- Joins the left rear corner of a lifting hood to its guide carriage. 60 a year.
- Datum: middle of the carriage's front face; x outward (left), y rearward, z up, mm.
- Carriage: 32 wide, its front face's side edges chamfered by 0.4, four M3 threads 4 deep, 25 across x 20 high.
- Hood post: its outer face lies at x 18.5, centred on y 103 and 20 wide, with M3 threads at z -7, 7 and 18.
- A hood rail, 4.8 thick, covers that face from y 93 rearward, up to z -12.5; further forward it reaches up to z -24.
- The hood's side panel begins at x 24.5; the hood's frame ends at y 113.
- A steel cord's eyelet, with a hole for M3, is fixed in front of the carriage at x 0, z 20. It pulls up with 20 N, and with 27 N while the hood is lowered, as the cord's reel has a brake of 7 N.
- The hood weighs 80 N and moves by hand, indoors. At the top of its lift each of its two rear carriages runs against a rubber bumper.

Two faces at right angles, 103 apart, have to be joined inside a gap of 6 beside the post. A single bent angle of 5052 sheet does it, and this alloy takes the inner radius of 3.8 without cracking.

The cord's load is small. Its 27 N acts 96 in front of the notch described below, where the leg is 35.5 high and 3.04 thick. That gives 2,592 / (3.04 x 35.5² / 6) = 4.1 MPa.

The bumper's load is not. A hood lifted at 0.5 m/s brings 8.2 x 0.5² / 2 = 1 J, half of it to each side. If the rubber gives 2, the force rises to about 500 N. The leg bears that: 500 x 92.5 / 639 = 72 MPa, and 5052-H32 yields at about 190. The post's screws may not. If the carriage doesn't help to hold the leg level, the lowest screw, 13 from the middle of the three, takes 500 x 103 x 13 / (13² + 1² + 12²) = 2,100 N, about what shears a stainless M3. The blow presses the leg down towards the hood rail, which catches it, but only once the gap of 0.5 between them has closed. By then the lowest screw has shifted by up to 13 x 0.5 / 103 = 0.06, which may already overload it. So the first hood has to be lifted hard against its bumpers, and these screws checked, before more are made.

The screws set the thickness. An M3 countersunk head needs about 1.9 of depth, so in 3.04 it sits flush on the panel side. The same sheet gives the eyelet's M3 six turns of thread. A second thread lies at z -20.

A notch of 20.5 x 11.5 in the lower rear corner clears the hood rail's raised end by 0.5. All holes lie on flat sheet; the nearest two, at x 12.5, end 0.5 from the bend. Cut in the blank they would be drawn out of round, so they are drilled after bending.

The bend's inner curve begins at x 14.7, but the carriage's face is flat out to x 15.6, so a plain bend would foul it by 0.1 and the bracket couldn't lie flat. The inside of the bend is therefore milled level with the short leg's inner face out to x 16.5, which leaves 2.6 of the sheet. An end mill does it, reaching 41 in over the short leg. The bracket is 47 high, so that in front of the notch its lower edge, at z -23.5, clears the hood rail by 0.5. With a height of 48 it would touch the rail, with no gap for tolerances.

The part in build123d (millimetres):

```python
"""Left bracket. Its origin is the outer corner at half height: x 21.57, y -3.04, z 0 from the brief's datum. Here +x runs inward; y and z run as in the brief."""

from collections import defaultdict, namedtuple
from build123d import *

WIDTH = 500
DECK = 15
Guide = namedtuple("Guide", "w h pitch sink top gap wide long block holes deep")
GUIDE_15 = Guide(w=15, h=10, pitch=40, sink=4.5, top=16, gap=4, wide=32, long=42, block=26.7, holes=(20, 25), deep=4)
REAR_CARRIAGE_Z = 70
PANEL_T, APRON_T, BAR_T, BRACKET_T = 3, 1.21, 4.76, 3.04
HOOD_X = WIDTH / 2 - PANEL_T - APRON_T
INNER_X = HOOD_X - BAR_T
HOOD_TOP, HOOD_BACK = 715.5, 212
BAR_H = 31
BAR_ZS = (DECK + BAR_H / 2, HOOD_TOP - BAR_H / 2)
REAR_POST_W, REAR_POST_Y = 20, 202
TAB_H = 27
BRACKET_H, BRACKET_X, BRACKET_R, BRACKET_ZS, BRACKET_EYE = 47, 198, 3.8, (-7, 7, 18), 20  # its height leaves 0.5 over the hood rail
COLUMN_X = 222.5
COLUMN_FRONT = 115
BRACKET_Y = COLUMN_FRONT - GUIDE_15.top - BRACKET_T
REED_CASE = (12, 34, 11)
REED_SCREWS = 26
REED_AT = (BRACKET_X + REED_CASE[0] / 2, 152)  # magnet of the hood's switch; only the right-hand bracket carries it
PITCH = {2.5: 0.45, 3: 0.5, 4: 0.7, 5: 0.8, 6: 1}
CLEARANCE = {2.5: 2.9, 3: 3.4, 4: 4.5, 5: 5.5, 6: 6.6}
SUNK_HEAD, RECESS = 2.24, 1  # head of an ISO 10642 screw, in diameters; how far a recessed one lies below the face
LEAD_IN = 0.3
X, Y, Z = Vector(1, 0, 0), Vector(0, 1, 0), Vector(0, 0, 1)
UP = (Align.CENTER, Align.CENTER, Align.MIN)
SIDES = (-1, 1)
Bore = namedtuple("Bore", "kind size at along depth blind")


def bores(kind, size, points, along, depth, blind=False):
    """Holes of one kind: "plain", "drilled" and "reamed" by diameter; "clear", "sunk", "recessed" and "tapped" by their screw."""
    return [Bore(kind, size, Vector(p), along, depth, blind) for p in points]


def drill_size(bore):
    return {"plain": bore.size, "drilled": bore.size, "reamed": round(bore.size - 0.2, 1), "tapped": bore.size - PITCH.get(bore.size, 0)}.get(bore.kind) or CLEARANCE[bore.size]


def drill_depth(bore):
    return bore.depth + bore.blind * {"tapped": 2 * PITCH.get(bore.size, 0), "reamed": 0.5}.get(bore.kind, 0)


def mouth_size(bore):
    return {"sunk": SUNK_HEAD * bore.size, "recessed": SUNK_HEAD * bore.size + 2 * RECESS, "reamed": round(bore.size + 2 * LEAD_IN, 1)}.get(bore.kind)


def drill(table):
    """Cuts a table of holes into the piece that is being built."""
    alike = defaultdict(list)
    for bore in table:
        alike[bore.kind, bore.size, bore.depth, bore.blind].append(bore)
    for group in alike.values():
        bore = group[0]
        with Locations(*[Plane(b.at, z_dir=b.along) for b in group]):
            Cylinder(drill_size(bore) / 2, drill_depth(bore), align=UP, mode=Mode.SUBTRACT)
            if bore.kind in ("tapped", "reamed"):
                Cylinder(bore.size / 2, bore.depth, align=UP, mode=Mode.SUBTRACT)
            if mouth := mouth_size(bore):
                Cone(mouth / 2, 1, mouth / 2 - 1, align=UP, mode=Mode.SUBTRACT)


def grid(size, middle=(0, 0)):
    return [(middle[0] + i * size[0] / 2, middle[1] + j * size[1] / 2) for i in SIDES for j in SIDES]


REED_HOLES = [(REED_AT[0], REED_AT[1] + s * REED_SCREWS / 2) for s in SIDES]
BRACKET_OUT = INNER_X + BRACKET_T
BRACKET_LEGS = (BRACKET_OUT - BRACKET_X, HOOD_BACK - BRACKET_Y)
BRACKET_NOTCH = (REAR_POST_W + 0.5, BAR_ZS[0] + TAB_H + 0.5 - (REAR_CARRIAGE_Z - BRACKET_H / 2))
BRACKET_SEAT = GUIDE_15.wide / 2 + 0.5  # from the carriage's middle to the end of its level seat
SHELF_L, SHELF_Z = REED_AT[1] + REED_CASE[1] / 2 - BRACKET_Y, -BRACKET_H / 2 - BRACKET_R - BRACKET_T  # the right one's shelf for the magnet, and its underside
SHELF_HOLES = bores("tapped", 3, [(x - BRACKET_OUT, y - BRACKET_Y, SHELF_Z) for x, y in REED_HOLES], Z, BRACKET_T)


def bracket_holes(hand):
    middle = hand * (COLUMN_X - BRACKET_OUT)
    return (bores("clear", 3, [(x, 0, z) for x, z in grid(GUIDE_15.holes[::-1], (middle, 0))], Y, BRACKET_T)
            + bores("sunk", 3, [(0, REAR_POST_Y - BRACKET_Y, z) for z in BRACKET_ZS], -hand * X, BRACKET_T)
            + bores("tapped", 3, [(middle, 0, s * BRACKET_EYE) for s in SIDES], Y, BRACKET_T) + SHELF_HOLES * (hand > 0))


hand = -1

short, long = BRACKET_LEGS
with BuildPart() as bracket:
    with BuildSketch() as angle:
        Polygon((0, 0), (0, long), (-BRACKET_T, long), (-BRACKET_T, BRACKET_T), (-short, BRACKET_T), (-short, 0), align=None)
        fillet(angle.vertices().sort_by_distance((0, 0, 0))[0], BRACKET_R + BRACKET_T)  # bend radius
        fillet(angle.vertices().sort_by_distance((-BRACKET_T, BRACKET_T, 0))[0], BRACKET_R)
        with Locations((COLUMN_X - BRACKET_OUT + BRACKET_SEAT, BRACKET_T)):  # the bend is milled level where the carriage lies
            Rectangle(BRACKET_R, BRACKET_R, align=(Align.MAX, Align.MIN), mode=Mode.SUBTRACT)
    extrude(amount=BRACKET_H / 2, both=True)
    with Locations((0, long, -BRACKET_H / 2)):
        Box(BRACKET_T, *BRACKET_NOTCH, align=(Align.MAX, Align.MAX, Align.MIN), mode=Mode.SUBTRACT)
    if hand < 0:
        mirror(about=Plane.YZ, mode=Mode.REPLACE)
    else:
        with BuildSketch(Plane.YZ.offset(-short)):  # the shelf is bent back from the lower edge
            with Locations((BRACKET_R + BRACKET_T, -BRACKET_H / 2)):
                Circle(BRACKET_R + BRACKET_T)
                Circle(BRACKET_R, mode=Mode.SUBTRACT)
                Rectangle(BRACKET_H, BRACKET_H, align=(Align.MAX, Align.MAX), mode=Mode.INTERSECT)
            with Locations((SHELF_L, SHELF_Z)):
                Rectangle(SHELF_L - BRACKET_R - BRACKET_T, BRACKET_T, align=(Align.MAX, Align.MIN))
        extrude(amount=REED_CASE[0])
    drill(bracket_holes(hand))

result = bracket.part
```
